Sprung levers, one for each of 27 tape lanes, press film onto peel wheels. Each needs a base that carries it on a common 12 mm square bar.

In mm from the bar's centre, x points to the wheel and z up. The bases slide on from the bar's end, 15.5 apart at the closest. The bar has an M3 thread for each in its underside.

The lever is a channel, open below, 11.4 wide inside, with 0.6 radii in its corners and the underside of its web at z 18. It turns on a 3 mm pin at x 0, z 13, which is fixed in the lever. At x -19 a coil spring, 7 outside, stands between z -6 and the web. It pushes with 4.2 N, and 5.3 N with the lever open. The shut lever pulls on the pivot with 7.6 N.

Stop the lever after 10 to 12° of opening. No grease near the film. 16,200 a year.

Acetal suits a pivot that runs dry, and 16,200 a year pays for a mould. The mould parts at the middle of the 11 mm width, with 0.5° of draft. That width leaves 0.2 mm on each side inside the lever.

A closed 12.2 mm square hole slides over the bar, and the M3 screw draws the floor up against the bar's underside. The lug above has a 3.2 mm hole for the pin. Its rounded top reaches 4.2 mm from the pivot, so the web, 5 mm away, swings past.

The spring stands in a well 7.6 mm wide at the bottom and 19 mm deep, which keeps it upright. The well's tower is also the stop: its outer edge is at x -25, level with the pivot, so the web lands there at asin(5/25) = 11.5°. Chamfers on its top clear the lever's corner radii.

A window beside the bar and a small hole through the lug avoid thick lumps, which would sink.

CAD program (build123d, mm):

```python
"""Lever base. It is threaded onto the square bar; the lever opens until it meets the top of the spring's tower."""

import math
from build123d import *

SIDES = (-1, 1)
CUT = Mode.SUBTRACT
DRAFT = 0.5
TAPER = math.tan(math.radians(DRAFT))
ROOT_R = 0.6  # moulded inside corners
CLEARANCE = {2: 2.4, 3: 3.4, 4: 4.5, 5: 5.5}
BAR_SQUARE = 12
BASE_W, BASE_HALF, BASE_SEAT, BASE_REACH, BASE_STOP, PIVOT_H, LEVER_SPRING_X, WELL_D = 11, 8.5, -6, 25, 13, 13, -19, 7.6
CENTRE = [(0, 0)]


def outline(corners):
    """A face through corners (u, v), or (u, v, radius) where they are rounded."""
    face = Face(Wire.make_polygon([c[:2] for c in corners]))
    face = face if face.normal_at().Z > 0 else Face(Wire.make_polygon([c[:2] for c in corners[::-1]]))
    for u, v, radius in (c for c in corners if len(c) > 2):
        face = face.fillet_2d(radius, [face.vertices().sort_by_distance((u, v, 0))[0]])
    return face


def drafted(section, half, mode=Mode.ADD):
    """Extrudes a section (x, z) both ways from a mould's parting at y = 0; a window widens."""
    face = Plane.XZ.location * section
    for side in (face, -face):
        extrude(side, amount=half, taper=-DRAFT if mode == CUT else DRAFT, mode=mode)


def rect(u0, u1, v0, v1, radius=0):
    return outline([(u, v, radius)[:3 if radius else 2] for u, v in ((u0, v0), (u1, v0), (u1, v1), (u0, v1))])


def rod(d, start, end, mode=Mode.ADD, axis="z", at=CENTRE):
    """Round bosses or bores along an axis."""
    middle = (start + end) / 2
    with Locations(*[{"x": (middle, u, v), "y": (u, middle, v), "z": (u, v, middle)}[axis] for u, v in at]):
        Cylinder(d / 2, abs(end - start), rotation={"x": (0, 90, 0), "y": (90, 0, 0), "z": (0, 0, 0)}[axis], mode=mode)


def turned(profile, mode=Mode.ADD):
    """Revolves a profile (radius, z) about z."""
    add(Solid.revolve(Plane.XZ * outline(profile), 360, Axis.Z), mode=mode)


def spring_well(top):
    """The blind hole that a lever's spring stands in."""
    with BuildPart() as well:
        with Locations((LEVER_SPRING_X, 0, 0)):
            turned([(0, BASE_SEAT), (WELL_D / 2, BASE_SEAT), (WELL_D / 2 + (top - BASE_SEAT) * TAPER, top), (0, top)])
    return well.part


tower = 2 * LEVER_SPRING_X + BASE_REACH
with BuildSketch() as side:
    add(outline([(BASE_HALF, -BASE_HALF, 2), (BASE_HALF, BASE_HALF, 2), (4, BASE_HALF, 1), (4, PIVOT_H + 4, 3.5), (-4, PIVOT_H + 4, 3.5), (-4, BASE_HALF, 1),
                 (tower, BASE_HALF, 1), (tower, BASE_STOP), (-BASE_REACH, BASE_STOP), (-BASE_REACH, -BASE_HALF, 3.5)]))
with BuildSketch() as windows:
    with Locations((0, 0.1)):
        Rectangle(BAR_SQUARE + 0.2, BAR_SQUARE + 0.2)
    add(rect(tower, -BASE_HALF, BASE_SEAT, -BASE_SEAT, 1.5))
with BuildPart() as part:
    drafted(side.face(), BASE_W / 2)
    for window in windows.faces():
        drafted(window, BASE_W / 2, CUT)
    with Locations(*[(LEVER_SPRING_X, s * BASE_W / 2, BASE_STOP) for s in SIDES]):  # chamfers clear the lever's inside corners
        Box(BASE_REACH, ROOT_R, ROOT_R, rotation=(45, 0, 0), mode=CUT)
    add(spring_well(BASE_STOP), mode=CUT)
    rod(3.2, -BASE_W, BASE_W, CUT, "y", [(0, PIVOT_H)])
    rod(2.4, -BASE_W, BASE_W, CUT, "y", [(0, BASE_HALF + 0.3)])  # cores out the lug
    rod(CLEARANCE[3], -BASE_HALF, 0, CUT)

result = part.part
```
